Design the rear cap that protects a servo motor's encoder from water and knocks. Datum: z back from the motor's mounting face, y up from the axis, mm.

It meets a 60 square shield with grooved corners at z 80. A 41.97 spigot with an O-ring enters it by 4. M2.5 x 12 screws, heads at z 87.3, pass at (-16, 26.5) and quarter turns. M3 heads, 5.5 across, rise to z 81.3 at (16, 26.5) and turns. A 2 mm dowel enters 2.75 at (12.3, -27.6).

Inside are a 38 mm board, cut flat on top at y 17.8 and with its rear face at z 94.7, and a lead looped round the axis, reaching about z 103.5. On top sits a signal socket, face at y 25, centre z 95.75, its and its plug's long sides along z: rim 11 x 8.4, 1.2 deep, body 9 x 6.4 hanging to y 20.2. Its plug has a foot 20.5 x 12, and M2 screws at 16.5 x 8 that reach 2.75 in. Leave an M4 port for leak testing. The cap may end at z 110. IP67; 40,000 a year.

The cap needs a square foot for its joint but only a round room for the encoder. I cast it as one A380 piece: a foot to z 87.3, then a cup of 45.2 diameter that ends at z 106. The cup's walls are 2.2 to 2.4 thick, and its end is 2.

The plug's pad is flush with the cup's end. It lies 5 below the foot's top, so a notch 14 wide clears the plug. The die needs a slide for this side. Under the pad the room is flat, which leaves metal below the blind M2 holes.

The joint is bored to 42 with a ramp for the O-ring. Four notches clear the M3 heads, and curved pockets keep the foot from becoming a heavy lump. The port runs through an inner boss, so its thread is 5.4 long instead of 2. The outside is painted after casting.

The model, in build123d:

```python
"""Encoder cover."""

from functools import cache
from math import cos, radians, sin, tan
from build123d import *

FRAME = 60
GROOVE_ROOT, GROOVE_R, GROOVE_EDGE_R, GROOVE_DRAFT = 20.3, 4.5, 1.2, 2
SHIELD_Z = 75.5
COVER_Z = 80
FOOT_Z = 87.3
END_Z = 106
LOBE_FAR, LOBE_NEAR = 26.5, 16  # tie and cover screws stand beside the grooves, in two pinwheels
NOTCH_R = 3.4
NOTCH_LIP_R = 0.8
NOTCH_ROOF_Z = 81.6
CUP_D, CUP_EDGE_R, CUP_ROOT_R, CUP_WALL = 45.2, 2, 1.2, 2
PORT_D = 4
PORT_BOSS_D = 8
PORT_BOSS_Z = 100.5
STOCK, DRAFT, CORE_DRAFT = 0.4, 1.2, 3
COVER_BORE = 42
SPIGOT_L = 4
RAMP_L, RAMP_H = 1.1, 0.4  # 20 degree lead-in of the bore, 0.36 wider at its mouth than the O-ring, which is 42.44 across
DOWEL_AT = (12.3, -27.6)
DOWEL_HOLE = 2.1
DOWEL_ROOM = 4
CLEAR_M25 = 2.9
CEILING_Y = 18.8
POINT = 140
MOUTH = 0.15
SIGNAL_TAP = (2, 0.4, 3.9, 4.55, POINT)
SIGNAL_Z, SIGNAL_Y, PAD_STEP_Z = 95.75, 25, 94
SIGNAL_FOOT, SIGNAL_SCREWS = (20.5, 12, 2.3), (16.5, 8)
SIGNAL_WINDOW, SIGNAL_SEAT = (9, 6.4, 1.6), (11, 8.4, 2.1)
SEAT_DEPTH = 1.2
UP = (Align.CENTER, Align.CENTER, Align.MIN)
DOWN = (Align.CENTER, Align.CENTER, Align.MAX)
QUARTERS = (0, 90, 180, 270)
CUT = Mode.SUBTRACT


def slope(angle):
    return tan(radians(angle))


def polar(r, angle):
    return r * cos(radians(angle)), r * sin(radians(angle))


def spun(x, y, angle):
    c, s = polar(1, angle)
    return x * c - y * s, x * s + y * c


def corners(length, width):
    return [(a * length / 2, b * width / 2) for a, b in ((-1, -1), (1, -1), (1, 1), (-1, 1))]


COVER_HOLES = [spun(-LOBE_NEAR, LOBE_FAR, a) for a in QUARTERS]
SIGNAL_PAD = Plane((0, SIGNAL_Y, SIGNAL_Z), x_dir=(0, 0, 1), z_dir=(0, 1, 0))


def turned(*profile, radii=None):
    """A solid of revolution about Z through (r, z) points; radii rounds the corners that it numbers."""
    with BuildPart() as part:
        with BuildSketch(Plane.XZ) as section:
            with BuildLine():
                Polyline(*profile, close=True)
            make_face()
            for k, r in (radii or {}).items():
                fillet(section.vertices().sort_by_distance(profile[k])[0], r)
        revolve(axis=Axis.Z)
    return part.part


def drafted(sketch, z0, z1, angle, edge_r=0.0):
    """The sketch drawn from z0 to z1, narrowing by the draft angle; edge_r rounds its far end."""
    with BuildPart() as part:
        with BuildSketch(Plane.XY.offset(z0)):
            add(sketch)
        extrude(amount=z1 - z0, dir=(0, 0, 1))
        if angle:
            sides = [face for face in part.faces() if face.bounding_box().size.Z > 0.01]
            draft(sides, Plane((0, 0, z0), z_dir=(0, 0, z1 - z0)), angle)
        if edge_r:
            fillet(part.faces().sort_by(Axis.Z)[-1 if z1 > z0 else 0].edges(), edge_r)
    return part.part


def rounded(length, width, r):
    with BuildSketch() as sketch:
        RectangleRounded(length, width, r)
    return sketch.sketch


def outline(grow=0.0):
    """The frame's section: a square with a groove along each corner for the mounting screws."""
    half, root = FRAME / 2 + grow, GROOVE_ROOT + grow
    lip = root - (half - root) * slope(GROOVE_DRAFT)
    with BuildSketch() as sketch:
        Polygon(*[spun(x, y, a) for a in QUARTERS for x, y in ((half, lip), (root, root), (lip, half))], align=None)
        fillet([v for v in sketch.vertices() if abs(abs(v.X) - abs(v.Y)) < 0.01], GROOVE_R - grow)
        fillet([v for v in sketch.vertices() if max(abs(v.X), abs(v.Y)) > half - 0.01], GROOVE_EDGE_R + grow)
    return sketch.sketch


def sector(r0, r1, half_angle, r):
    """A piece of a ring about +X, with round corners."""
    with BuildSketch() as sketch:
        Circle(r1)
        Circle(r0, mode=CUT)
        Polygon((0, 0), polar(2 * r1, -half_angle), polar(2 * r1, half_angle), align=None, mode=Mode.INTERSECT)
        fillet(sketch.vertices(), r)
    return sketch.sketch


def tie_notch(z0, z1):
    """Room for a tie screw's head, open to the side and to the groove; widest at z0."""
    with BuildSketch() as sketch:
        with Locations((LOBE_NEAR + NOTCH_R, LOBE_FAR + NOTCH_R)):
            RectangleRounded(4 * NOTCH_R, 4 * NOTCH_R, NOTCH_R - 0.2)
    return drafted(sketch.sketch, z0, z1, CORE_DRAFT)


def notch_lips(part, z):
    """The edges at height z where the tie screws' notches meet the frame's sides."""
    return [part.edges().sort_by(lambda edge: (edge.center() - Vector(*spun(LOBE_NEAR - NOTCH_R, FRAME / 2, a), z)).length)[0] for a in QUARTERS]


def drilled(d, depth):
    """A blind hole down from z = 0, with the drill's point."""
    return turned((0, 1), (d / 2, 1), (d / 2, -depth), (0, -depth - d / 2 / slope(POINT / 2)))


def tapped(d, pitch, tap_depth, drill_depth, point):
    """A blind tapped hole down from z = 0."""
    core = (d - pitch) / 2
    return turned((0, 1), (d / 2 + MOUTH, 1), (d / 2 + MOUTH, 0), (d / 2, -MOUTH), (d / 2, -tap_depth), (core, -tap_depth), (core, -drill_depth),
                  (0, -drill_depth - core * slope(90 - point / 2)))


def ramp(d, z, way):
    """(r, z) of the lead-in that squeezes an O-ring into bore d."""
    return [(d / 2 + RAMP_H, z), (d / 2, z + way * RAMP_L)]


BEYOND = 45  # a radius outside the foot's corners
RIM_Z = COVER_Z + SPIGOT_L
COVER_SEAT = [*ramp(COVER_BORE, COVER_Z, 1), (COVER_BORE / 2, RIM_Z + 0.3)]
PLUG_NOTCH_W, PLUG_NOTCH_Z = 14, SIGNAL_Z - SIGNAL_FOOT[0] / 2 - 0.3


@cache
def cup_room():
    """The room for the encoder, flat on top under the plug's pad"""
    front, floor, r = COVER_Z - STOCK, END_Z - CUP_WALL, COVER_BORE / 2 - 0.3
    with BuildPart() as part:
        add(turned((0, front), (r, front), (r - (floor - front) * slope(2), floor), (PORT_BOSS_D / 2 + 0.2, floor),
                   (PORT_BOSS_D / 2, PORT_BOSS_Z), (0, PORT_BOSS_Z), radii={2: 1, 3: 1}))
        with BuildSketch(Plane.YZ):
            Polygon((CEILING_Y + 0.7, RIM_Z + 0.8), (CEILING_Y, floor), (r + 1, floor), (r + 1, RIM_Z + 0.8), align=None)
        extrude(amount=r, both=True, mode=CUT)
    return part.part


@cache
def cover_casting():
    front, r, sunk = COVER_Z - STOCK, CUP_D / 2, 5
    spread = 2 * sunk * slope(1)
    with BuildPart() as part:
        add(drafted(outline(0.05), front, FOOT_Z, DRAFT))
        add(turned((0, FOOT_Z - 1), (r + 2, FOOT_Z - 1), (r + 2, FOOT_Z), (r, FOOT_Z), (r - (END_Z - FOOT_Z) * slope(DRAFT), END_Z), (0, END_Z),
                   radii={3: CUP_ROOT_R, 4: CUP_EDGE_R}))
        with BuildSketch(Plane.XZ.offset(-SIGNAL_Y + sunk)):  # pad, flush with the cup's end
            with Locations((0, END_Z)):
                RectangleRounded(SIGNAL_FOOT[1] + spread, END_Z - PAD_STEP_Z, 1.2, align=(Align.CENTER, Align.MAX))
        extrude(amount=-sunk - STOCK, taper=1)
        with BuildSketch(Plane.XZ.offset(-SIGNAL_Y + sunk)):
            with Locations((0, PAD_STEP_Z + 3)):
                Rectangle(SIGNAL_FOOT[1] + spread - 0.5, PAD_STEP_Z - FOOT_Z + 5.5, align=(Align.CENTER, Align.MAX))
        extrude(amount=-sunk - STOCK, taper=1)
        with BuildSketch(Plane.XY.offset(FOOT_Z - 1)), Locations((0, r - 2)):  # blends between the pad and the cup
            Trapezoid(SIGNAL_FOOT[1] + 4, 1.6, 35, align=(Align.CENTER, Align.MIN))
        extrude(amount=END_Z - CUP_EDGE_R - FOOT_Z + 0.7)
        notch = SIGNAL_PAD * drafted(rounded(2 * (SIGNAL_Z - PLUG_NOTCH_Z) + spread, PLUG_NOTCH_W + spread, 1.6), sunk + 1, STOCK, 1)
        add(notch, mode=CUT)
        add(cup_room(), mode=CUT)
        with Locations((0, 0, END_Z)):  # spot round the port
            Cylinder(PORT_BOSS_D / 2 - 0.7, 0.1, align=DOWN, mode=CUT)
        with PolarLocations(0, 4):
            add(tie_notch(front, NOTCH_ROOF_Z), mode=CUT)
        fillet(notch_lips(part, (front + NOTCH_ROOF_Z) / 2), NOTCH_LIP_R)
        for angle, floor in zip(QUARTERS, (FOOT_Z, PLUG_NOTCH_Z, FOOT_Z, FOOT_Z)):  # pockets that keep the foot's wall even
            add(Rot(Z=angle) * drafted(sector(23.6, 27.6, 20, 1.4), front, floor - 2.2, CORE_DRAFT, 0.8), mode=CUT)
    return part.part


with BuildPart() as part:
    add(cover_casting())
    add(turned((0, COVER_SEAT[-1][1]), *COVER_SEAT[::-1], (BEYOND, COVER_Z), (BEYOND, SHIELD_Z), (0, SHIELD_Z)), mode=CUT)
    with Locations(*COVER_HOLES):
        Cylinder(CLEAR_M25 / 2, FOOT_Z, align=UP, mode=CUT)
    with Locations(Location((*DOWEL_AT, COVER_Z), (180, 0, 0))):
        add(drilled(DOWEL_HOLE, DOWEL_ROOM), mode=CUT)
    Cylinder(PORT_D / 2, END_Z, align=UP, mode=CUT)  # leak-test port
    with BuildSketch(SIGNAL_PAD):
        RectangleRounded(2 * (SIGNAL_Z - PLUG_NOTCH_Z), PLUG_NOTCH_W, 1.5)
    extrude(amount=6, mode=CUT)
    with BuildSketch(SIGNAL_PAD):
        RectangleRounded(*SIGNAL_WINDOW)
    extrude(amount=CEILING_Y - 1 - SIGNAL_Y, mode=CUT)
    with BuildSketch(SIGNAL_PAD):
        RectangleRounded(*SIGNAL_SEAT)
    extrude(amount=-SEAT_DEPTH, mode=CUT)
    with Locations(SIGNAL_PAD), Locations(*corners(*SIGNAL_SCREWS)):
        add(tapped(*SIGNAL_TAP), mode=CUT)

result = part.part
```
